This part connects a robot's tool face to the round holder of a milk pitcher.

1. The tool face follows ISO 9409-1-50-4-M6: a 31.5 mm pilot bore, four M6 threads 10 mm deep on a 50 mm circle, and a 6 mm dowel on that circle, standing 7 mm out, at 45° to the threads.
2. The holder is 58 mm across. Its end has a 36 mm bore and four radial countersunk M4 x 16 screws, 6 mm from the end and in line with the M6 threads. Their tips reach to 12.6 mm from the axis.
3. The holder's end must seat flat, although it covers the M6 screws.
4. Up to 3 kg hangs 94 mm out from the tool face and 85 mm to one side.
5. Milk and rinse water splash it.
6. One is needed per kiosk, 120 a year.

The holder hides the M6 screws, so they have to be tightened first. That calls for a separate disc with a boss, turned from 6061-T6 and painted. Pilot, boss, both bearing faces and all holes are masked: pilot and boss have only 0.02 mm of room a side, and a coat of some 0.06 mm would jam them.

A 31.46 mm pilot, 4 mm long, centres it on the tool face. The disc is 66 mm across and 10 mm thick. Counterbores 11 mm wide and 6.5 mm deep sink the 6 mm heads below the surface, so the holder seats flat. The 3.5 mm left under each head lets an M6 x 12 enter the tool face by 8.5 mm. The dowel's hole goes right through.

The counterbores reach 30.5 mm from the axis and the holder only 29 mm, which alone would let milk in through four gaps 1.5 mm wide beside the screw heads. Narrower counterbores wouldn't close them, since the heads themselves reach 30 mm. So once the M6 screws are tight, the counterbores are filled flush with food-grade silicone, and so is the dowel's hole above its pin, which ends just inside the holder's edge. The silicone cures before the holder goes on, and has to be picked out of the screws' sockets whenever the disc comes off. Pilot and boss go in with a bead of it too, or water would creep past them into the wrist. All eight screws get thread locker, since their threads lead inside as well.

The boss is 36 mm across and 12 mm long, with four M4 threads at its mid-length. A 24 mm bore leaves a 6 mm wall for them and saves mass on the arm.

At the worst tilt the load acts √(78² + 85²) = 115 mm from the M4 screws. It bends the joint with 3 × 9.81 × 0.115 = 3.4 N m, at most 3.4 / 0.036 = 94 N on a screw.

The model, in build123d:

```python
"""Pitcher adapter."""

import math
from build123d import *

CLEAR = {3: 3.4, 4: 4.5, 5: 5.5, 6: 6.6, 8: 9}
DOWEL_D = 6
SPIGOT = 12
SPIGOT_WALL = 6
FIT = 0.04
LEAD = 0.5
NECK_ANGLES = (45, 135, 225, 315)
ISO_PCD = 50
ISO_PILOT = 31.5
ADAPTER_D, ADAPTER_T, ADAPTER_BOSS, ADAPTER_SINK = 66, 10, 36, 6.5
CUT = Mode.SUBTRACT


def outline(points, plane=Plane.XZ):
    """A closed sketch through points; a third number rounds that corner."""
    with BuildSketch() as sketch:
        with BuildLine():
            Polyline(*[p[:2] for p in points], close=True)
        make_face()
        for p in points:
            if len(p) > 2:
                fillet(sketch.vertices().sort_by_distance((p[0], p[1], 0))[0], p[2])
    return plane * sketch.sketch


def disc(d, z0, z1, at=((0, 0),), mode=Mode.ADD):
    with Locations(*[(x, y, (z0 + z1) / 2) for x, y in at]):
        Cylinder(d / 2, abs(z1 - z0), mode=mode)


def bore(d, z0, z1, at=((0, 0),)):
    disc(d, z0, z1, at, CUT)


def polar(r, angles):
    return [(r * math.cos(math.radians(a)), r * math.sin(math.radians(a))) for a in angles]


def circle(pcd, count):
    """A bolt circle that straddles the x axis."""
    return polar(pcd / 2, [(k + 0.5) * 360 / count for k in range(count)])


def radial(r, z, angles=NECK_ANGLES):
    """Places round the z axis, each with its own z pointing outward."""
    return [Rot(0, 0, a) * Pos(r, 0, z) * Rot(0, 90, 0) for a in angles]


def spigot_threads(d, z, wall):
    with Locations(*radial(d / 2, z)):
        Hole(2, wall + 0.5)


ISO_SCREWS, ISO_DOWEL = circle(ISO_PCD, 4), polar(ISO_PCD / 2, (0,))
ADAPTER_PROFILE = [((ISO_PILOT - FIT) / 2 - LEAD, -4), ((ISO_PILOT - FIT) / 2, LEAD - 4), ((ISO_PILOT - FIT) / 2, 0), (ADAPTER_D / 2, 0), (ADAPTER_D / 2, ADAPTER_T - 1), (ADAPTER_D / 2 - 1, ADAPTER_T),
                   ((ADAPTER_BOSS - FIT) / 2, ADAPTER_T), ((ADAPTER_BOSS - FIT) / 2, ADAPTER_T + SPIGOT - LEAD), ((ADAPTER_BOSS - FIT) / 2 - LEAD, ADAPTER_T + SPIGOT)]

with BuildPart() as adapter:
    revolve(outline([(0, -4), *ADAPTER_PROFILE, (0, ADAPTER_T + SPIGOT)]), Axis.Z)
    bore(ADAPTER_BOSS - 2 * SPIGOT_WALL, -4, ADAPTER_T + SPIGOT)
    bore(CLEAR[6], 0, ADAPTER_T, ISO_SCREWS)
    bore(11, ADAPTER_T - ADAPTER_SINK, ADAPTER_T, ISO_SCREWS)  # filled flush with silicone once the screws are tight
    bore(DOWEL_D + 0.05, 0, ADAPTER_T, ISO_DOWEL)
    spigot_threads(ADAPTER_BOSS, ADAPTER_T + SPIGOT / 2, SPIGOT_WALL)

result = adapter.part
```
